A sprung roller snaps a switch shaft from one position to the next, and this part carries the roller. From its pivot, a 7.9 mm journal, the shaft is at (-41, 40) mm. The roller, 13 mm in diameter and 7 mm wide on a 5 mm pin, rests at (-8.6, 40) and is pushed 9 mm away from the shaft at each crest, a swing of 13 degrees. A coil spring, 16 mm outside and 11.8 mm inside, presses towards the shaft along y = 40 with its end at x = -1. Its force rises from 113 to 206 N. Another cam sweeps past 9 mm behind the roller's mid-plane and a slider 6.5 mm in front of it; a wall stands at y = -9.6. It must last 4,000 snaps, greased, indoors; we make 1,500 a year.

The roller wants support on both sides, so the lever is a fork folded from one blank of 1.9 mm DC01. The cheeks stand 7.5 mm apart, which gives the roller 0.25 mm on each side. Outside they measure 11.3 mm, 5.65 mm to either side of the mid-plane, well clear of the cam behind but only 0.85 mm from the slider in front, so the roller pin must not stand out on that side. At the crests the web's lower corner swings to 0.6 mm from the wall.

Spring and roller act on the same line, so the force passes straight through the cheeks and hardly bends the lever. At the roller pin it is 206 / (2 x 1.9 x 5) = 11 MPa.

The spring needs no cup. Each cheek has a prong 3 mm wide that stands 4.5 mm into the coil; across their corners the two measure at most 11.7 mm, so they centre the 11.8 mm bore. The web joining the cheeks is at the pivot end, out of the roller's way. The 8 mm pivot holes and the press-fit pin holes are drilled after folding, so they line up.

The model, in build123d:

```python
"""Snap lever. A folded fork for the roller; the spring sits on its two prongs.

The origin is on the shaft's axis, in the roller's mid-plane; the pivot is at (41, -40).
"""

from itertools import pairwise
from math import cos, radians, sin, sqrt
from build123d import *

THICK = 1.9
THICK_BEND = 1.9
THROW = 60
PRESS_FIT = 0.03
LOBE_RADII, ROLLER, ROLLER_PIN_D = (23, 30.5, 35), (13, 5.2, 7), 5  # valley, mid flank and crest; diameter, bore and width
PIVOT = (41, -40)
PIVOT_D = 8
LEVER_HALF = ROLLER[2] / 2 + 0.25 + THICK
SNAP_FITTED = 33
ANCHOR_X = 73
UP = (Align.CENTER, Align.CENTER, Align.MIN)
CUT = Mode.SUBTRACT


def rod(d, z0, z1, places=((0, 0),), mode=Mode.ADD):
    with Locations(*places), Locations((0, 0, z0)):
        Cylinder(d / 2, z1 - z0, align=UP, mode=mode)


def bore(d, z0, z1, places=((0, 0),)):
    rod(d, z0, z1, places, CUT)


def prism(sketch, z0, z1, plane=Plane.XY, **options):
    extrude(plane.offset(z0) * sketch, amount=z1 - z0, dir=plane.z_dir, **options)


def polar(r, angle):
    return r * cos(radians(angle)), r * sin(radians(angle))


def folded(path, gauge, radius):
    """The section of a sheet that is bent along this centre line."""
    points = [Vector(p) for p in path]
    ways = [(b - a).normalized() for a, b in pairwise(points)]
    lefts = [Vector(-w.Y, w.X) for w in (ways[0], *ways, ways[-1])]
    mitres = [(a + b) * (gauge / 2 / (1 + a.dot(b))) for a, b in pairwise(lefts)]
    with BuildSketch() as section:
        Polygon(*[p - m for p, m in zip(points, mitres)], *[p + m for p, m in zip(points, mitres)][::-1], align=None)
        for corner, mitre, (a, b) in zip(points[1:], mitres[1:], pairwise(ways)):
            inward = mitre if a.cross(b).Z > 0 else -mitre
            fillet(section.vertices().sort_by_distance(corner + inward)[0], radius)
            fillet(section.vertices().sort_by_distance(corner - inward)[0], radius + gauge)
    return section.sketch


def channel(half, face, ends, gauge, radius):
    """A U section by its outside: half its width, the level of its web's face, and where its two legs end."""
    x, web = half - gauge / 2, face + (gauge if ends[0] > face else -gauge) / 2
    return folded([(-x, ends[0]), (-x, web), (x, web), (x, ends[1])], gauge, radius)


FLANK = Edge.make_three_point_arc(*[polar(r, i * THROW / 4) for i, r in enumerate(LOBE_RADII)])
ROLLER_X = FLANK.arc_center.X + sqrt((FLANK.radius + ROLLER[0] / 2) ** 2 - FLANK.arc_center.Y ** 2)  # where it lies in the valley

(x, y), seat = PIVOT, ANCHOR_X - SNAP_FITTED
with BuildSketch() as cheek:
    Polygon((x - 7, y - 7), (x + 6, y - 7), (x + 6, y + 20), (seat, -9), (seat, 8), (ROLLER_X, 6), (ROLLER_X, -6), align=None)
    with Locations((ROLLER_X, 0)):
        Circle(6)
    with Locations((seat, 0)):
        SlotOverall(9, 3)
with BuildPart() as lever:
    for z in (-LEVER_HALF, LEVER_HALF - THICK):
        prism(cheek.sketch, z, z + THICK)
    web = channel(LEVER_HALF, x + 6 + THICK + THICK_BEND, (x, x), THICK, THICK_BEND)
    prism(web, y - 7, y + 20, Plane.ZX)
    bore(PIVOT_D, -LEVER_HALF, LEVER_HALF, [PIVOT])
    bore(ROLLER_PIN_D - PRESS_FIT, -LEVER_HALF, LEVER_HALF, [(ROLLER_X, 0)])

result = lever.part
```
